At the end of a robot's welding torch, one piece holds the contact tip and the gas nozzle, and passes on current, gas and wire. Distances are from the nozzle's mouth.

- Torch neck: copper tube, 14 mm outside, 8 mm bore, ending at 76 mm.
- Contact tip: M6 stud, from 30 to 38 mm.
- Nozzle: insulated from its thread, as this piece is live. M14x1 internal thread from 50 to 63 mm, then a free bore of 14 mm towards the mouth. It ends at 66 mm.
- An insulating ring fills 66 to 76 mm. Its bore is 14.1 mm, and 16.1 mm over the last 5 mm; the nozzle clamps it.
- Wire liner: 3.4 mm outside, reaching to 38 mm.

The current is 350 A. About 15 litres of argon a minute must come out evenly round the tip. Everything gets hot, and tips and nozzles are changed often. 400 a year.

Every surface but the gas hole's is round and on one axis, so this is a turned piece. C360 brass cuts good threads, conducts well enough over this short length, and brazes to copper. A 7.9 mm spigot, 12 mm long, goes into the neck for the braze.

A 16 mm collar, 5 mm long, stops on the neck's end and holds the insulating ring when the nozzle is screwed up. In front of it the 14 mm part carries the nozzle's thread. Then the piece narrows to 9 mm, which leaves a ring of 2.5 mm inside the nozzle for gas.

The gas comes along the liner in a 5 mm bore. One 2.5 mm hole right across, at 47 mm, gives two opposite outlets of 9.8 mm² together, so 15 l/min leaves at about 25 m/s and spreads in the ring before it reaches the arc. At that hole 34 mm² of brass remain, or about 10 A/mm², for a few millimetres.

The model, in CadQuery:

```python
"""Tip holder. Brazed into the neck; gas leaves by its cross holes. z = 0 is the nozzle's mouth."""

import cadquery as cq

LEAD_IN = 0.5
NOZZLE_L = 66
BAND_L = 10
NECK_CORE_D, NECK_WALL, HOLDER_COLLAR = 14, 3, (16, 5)  # the copper tube's outside diameter and wall; the collar's diameter and length


def turned(profile):
    """Revolves (diameter, z) corners about z."""
    points = [(d / 2, z) for d, z in profile]
    return cq.Workplane("XZ").polyline(points).close().revolve(360, (0, 0, 0), (0, 1, 0))


back, bore, (collar, long) = NOZZLE_L + BAND_L, NECK_CORE_D - 2 * NECK_WALL, HOLDER_COLLAR
holder = turned([
    (5, back + 12),
    (bore - 0.1 - 2 * LEAD_IN, back + 12), (bore - 0.1, back + 12 - LEAD_IN),
    (bore - 0.1, back), (collar, back), (collar, back - long), (14, back - long),
    (14, NOZZLE_L - 13), (12, NOZZLE_L - 14),
    (9, NOZZLE_L - 14),
    (9, 30 + LEAD_IN), (9 - 2 * LEAD_IN, 30),
    (6, 30), (6, 43), (5, 43),
])
cross_hole = cq.Workplane("XZ", origin=(0, 0, 47)).circle(2.5 / 2).extrude(5, both=True)

result = holder.cut(cross_hole)
```
